Front panel for the operator's box on a driverless carrier, used standing to drive it by hand and to read faults.

- The box is 300 mm wide and 400 high, with 115 mm of clear depth behind the panel. Its four M5 threads form a rectangle of 260 x 356 mm.
- Touch panel: 172 x 140 mm outside, cut-out 148 x 116, four M4 screws on 160 x 100.
- Eleven controls for 22.5 mm holes: six lit buttons, two selectors, a lift selector, a joystick and an emergency stop with a 40 mm head. Each has a label plate 30 mm wide and 48 high, reaching 33 mm above the control's middle.
- Room for three more controls later.
- The stop must be easy to hit and must not be mixed up with the buttons.
- It comes off for wiring. Six a year; layouts may change.

A flat sheet is enough, because the box gives the stiffness. It is 3 mm DC01, laser-cut to 300 x 400 mm with 4 mm corners. A changed layout then costs a new cutting file and nothing else.

The touch panel sits at the top, its middle 94 mm above the lid's. Two holes stand on each side of it, at ±120 mm. Below it runs a row of seven at 40 mm pitch, which leaves 10 mm between the 30 mm labels and 17.5 mm of steel between the holes.

The three controls used while driving have the bottom row to themselves at 80 mm pitch: stop on the left, lift selector in the middle, joystick on the right. A hand that strikes the stop's 40 mm head meets no button beside it. In all there are 14 holes; three are spare and take plugs.

Four 5.5 mm holes on 260 x 356 hold the lid. Its edges are broken by 0.3 mm by hand.

The model, in build123d:

```python
"""Box lid."""

from build123d import *

CLEAR = {3: 3.4, 4: 4.5, 5: 5.5, 6: 6.6, 8: 9, 10: 11, 12: 13.5, 16: 17.5}
CONTROL_HOLE = 22.5
EDGE_BREAK = 0.3  # off the open edges of pieces too large to tumble; on laser-cut and sawn ones by hand, before painting
PORT_D = 25
BOX_W = 300
BOX_H = 400
BOX_END_T = 3
BOX_LID_SCREWS = (260, 356)
PANEL_CUTOUT = (148, 116)
PANEL_SCREWS = (160, 100)
PANEL_Z = 94
CONTROL_PITCH, CONTROL_ROWS = 40, (122, 41, -40, -120)
CONTROLS = {  # column, row
    "White button": [(-3, 0), (-2, 2)], "Red button": [(3, 0)], "Amber button": [(-1, 2)], "Green button": [(2, 2)], "Blue button": [(3, 2)],
    "Blanking plug": [(-3, 1), (3, 1), (0, 2)], "Selector": [(-3, 2), (1, 2)], "Stop button": [(-2, 3)], "Lift selector": [(0, 3)], "Joystick": [(2, 3)]}


def grid(dx, dy, x=0, y=0):
    """The corners of a rectangle, or the two ends of a line."""
    return sorted({(x + i * dx / 2, y + j * dy / 2) for i in (-1, 1) for j in (-1, 1)})


def holes(points, d, depth=None, on=Plane.XY):
    """Holes into a face of the piece in hand; without a depth, right through."""
    with Locations(on), Locations(*points):
        Hole(d / 2, depth)


def windows(points, width, height, radius):
    """Openings with round corners through a plate that lies in XY."""
    with BuildSketch() as cut:
        with Locations(*points):
            RectangleRounded(width, height, radius)
    extrude(cut.sketch, amount=50, both=True, mode=Mode.SUBTRACT)


def break_edges(sheet, t, size):
    """Both corners of every cut through a sheet of thickness t, but for its small holes. Size 0 leaves it as it comes off the laser."""
    across = lambda edge: edge.geom_type == GeomType.LINE and abs(edge.length - t) < 1e-4
    small_hole = lambda edge: edge.is_closed and 2 * edge.radius < PORT_D
    if size:
        cuts = [face for face in sheet.faces() if any(map(across, face.edges()))]
        chamfer([edge for face in cuts for edge in face.edges() if not across(edge) and not small_hole(edge)], size)


def control_points(name):
    return [(column * CONTROL_PITCH, CONTROL_ROWS[row]) for column, row in CONTROLS[name]]


edge = EDGE_BREAK

with BuildPart() as lid:
    with BuildSketch():
        RectangleRounded(BOX_W, BOX_H, 4)
    extrude(amount=BOX_END_T)
    holes(grid(*BOX_LID_SCREWS), CLEAR[5])
    holes([p for name in CONTROLS for p in control_points(name)], CONTROL_HOLE)
    holes(grid(*PANEL_SCREWS, 0, PANEL_Z), CLEAR[4])
    windows([(0, PANEL_Z)], *PANEL_CUTOUT, 2)
    break_edges(lid, BOX_END_T, edge)

result = lid.part
```
